Wanted: the covering for the right centre wing of a delivery drone, between fuselage and boom joint. x is from the aircraft's centreline, y aft of the leading edge, z up from the flat underside, in mm.

- Fuselage wall at x = 100, joint face at x = 465.
- Outer section, corners (y, z, radius): (366, 0, 0), (26, 0, 60), (-12, 7.5, 10.6), (21, 35, 45), (66, 47.5, 150), (152, 48.5, 370), cut off at y = 360, where a strip joins both edges.
- Ribs start at x = 100.3, 203, 303 and 463; they will be cut to suit the covering.
- Underside: a flush cover, 88 × 76 with 4 corner radii, at (384, 156), screwed to a 2 thick ply frame, 100 × 88, that is glued inside round the opening; grommets for 18 holes at (446, 106) and (446, 256).
- It must carry 25 N m of twist from unequal rotor thrust.
- Outdoors, in rain. 30 a year, no moulds.

The section encloses about 11,500 mm². Twisting it with 25 N m puts 25,000 / (2 × 11,500) = 1.1 N/mm round the covering. At 0.5 mm thick that is 2.2 MPa, low for plywood, but so thin a sheet buckles long before it shears. The widest flat bay, between the ribs at 303 and 463, is 160 mm. With the face grain along the span (E about 14,000 MPa along the grain and 1,100 across), it buckles at 40 / 160² × (1,100 × 14,000³)^¼ × t³ / 12 = 0.97 t³ N/mm. At 0.5 mm that is 0.12 N/mm: such a covering wrinkles at about 3 N m, a ninth of its load. The sheet is therefore 1.2 mm thick, which holds 1.7 N/mm, one and a half times its load. It weighs about 120 g more than one of 0.5 mm.

At full thickness the sheet's two edges would meet inside at y = 355 and leave the strip too little room. So they are planed inside to 0.5 mm from y = 348, where the ribs end, while the sheet is flat. That leaves the strip a wedge 3.1 mm high there and 0.3 mm at y = 360. The ribs' designer is asked to cut them 1.3 mm inside the section, for sheet and glue, and the cover's designer to make it 1.2 mm thick, so that it lies flush. The grommets need a groove for 1.2 mm.

One piece wraps from the trailing edge round the nose and back, so the only seam is at the edge strip. The nose radius of 10.6 mm is about nine times the thickness, tight enough that the sheet is cut flat, soaked and wrapped hot, with its face grain along the span. Paint keeps the rain out.

It runs from x = 100.3 to 465, just clear of the fuselage. The cover's opening is 88.6 × 76.6 mm, which leaves 0.3 mm all round, and the two 18 mm cable holes are cut in the same flat sheet.

The model, in FreeCAD:

```python
"""Right centre skin."""

import math
import FreeCAD as App
import Part
from FreeCAD import Vector

SECTION = [(366, 0, 0), (26, 0, 60), (-12, 7.5, 10.6), (21, 35, 45), (66, 47.5, 150), (152, 48.5, 370)]  # corners y, z and their radii
CHORD = 360
SKIN = 1.2  # thinner sheet buckles between the ribs
EDGE_Y, EDGE_T = 348, 0.5  # from here aft the sheet's edges are planed inside to this thickness, which makes room for the strip
CENTRE_SKIN = (100.3, 465)
ACCESS_AT = (384, 156)
ACCESS = (88, 76)
BOOM_EXITS = [(446, 106), (446, 256)]
GROMMET_D = 18
TAIL = SECTION[0][0]
FAR = 500


def outline(points):
    """A face through corners (u, v), or (u, v, radius) where they are rounded."""
    spots, corners, edges = [Vector(p[0], p[1], 0) for p in points], [], []
    for k, p in enumerate(points):
        at, r = spots[k], p[2] if len(p) > 2 else 0
        if not r:
            corners.append((at,))
            continue
        u = (spots[k - 1] - at).normalize()
        v = (spots[(k + 1) % len(spots)] - at).normalize()
        half = u.getAngle(v) / 2
        middle = at + (u + v).normalize() * (r / math.sin(half) - r)
        corners.append((at + u * (r / math.tan(half)), middle, at + v * (r / math.tan(half))))
    for corner, following in zip(corners, corners[1:] + corners[:1]):
        if len(corner) == 3:
            edges.append(Part.Arc(*corner).toShape())
        if (following[0] - corner[-1]).Length > 1e-5:
            edges.append(Part.LineSegment(corner[-1], following[0]).toShape())
    return Part.Face(Part.Wire(edges))


def inset(points, by):
    """The corners of a convex outline, moved in."""
    spots, moved = [Vector(p[0], p[1], 0) for p in points], []
    for k, at in enumerate(spots):
        u = (spots[k - 1] - at).normalize()
        v = (spots[(k + 1) % len(spots)] - at).normalize()
        to = at + (u + v).normalize() * (by / math.sin(u.getAngle(v) / 2))
        moved.append((to.x, to.y, max(points[k][2] - by, 0)))
    return moved


def spanwise(points):
    """A prism along x over the skin's length, from corners y, z."""
    face = outline(points)
    # turns x, y, z into y, z, x
    face.Placement = App.Placement(Vector(CENTRE_SKIN[0], 0, 0), App.Rotation(Vector(1, 1, 1), 120))
    return face.extrude(Vector(CENTRE_SKIN[1] - CENTRE_SKIN[0], 0, 0))


def make_right_centre_skin():
    tail, floor, _ = inset(SECTION, EDGE_T)[0]
    slope = SECTION[-1][1] / (TAIL - SECTION[-1][0])
    skin = spanwise(SECTION)
    skin = skin.cut(spanwise(inset(SECTION, SKIN)))
    skin = skin.cut(spanwise([(tail, floor), (EDGE_Y, floor), (EDGE_Y, floor + (tail - EDGE_Y) * slope)]))  # planed edges
    skin = skin.cut(Part.makeBox(FAR, FAR - CHORD, 11, Vector(0, CHORD, -1)))

    length, width = ACCESS[0] + 0.6, ACCESS[1] + 0.6
    x, y = ACCESS_AT[0] - length / 2, ACCESS_AT[1] - width / 2
    access = outline([(x, y, 4.3), (x + length, y, 4.3), (x + length, y + width, 4.3), (x, y + width, 4.3)])
    access.translate(Vector(0, 0, -1))
    skin = skin.cut(access.extrude(Vector(0, 0, SKIN + 2)))

    for x, y in BOOM_EXITS:
        skin = skin.cut(Part.makeCylinder(GROMMET_D / 2, SKIN + 2, Vector(x, y, -1)))
    return skin.removeSplitter()


result = make_right_centre_skin()
Part.show(result)
```
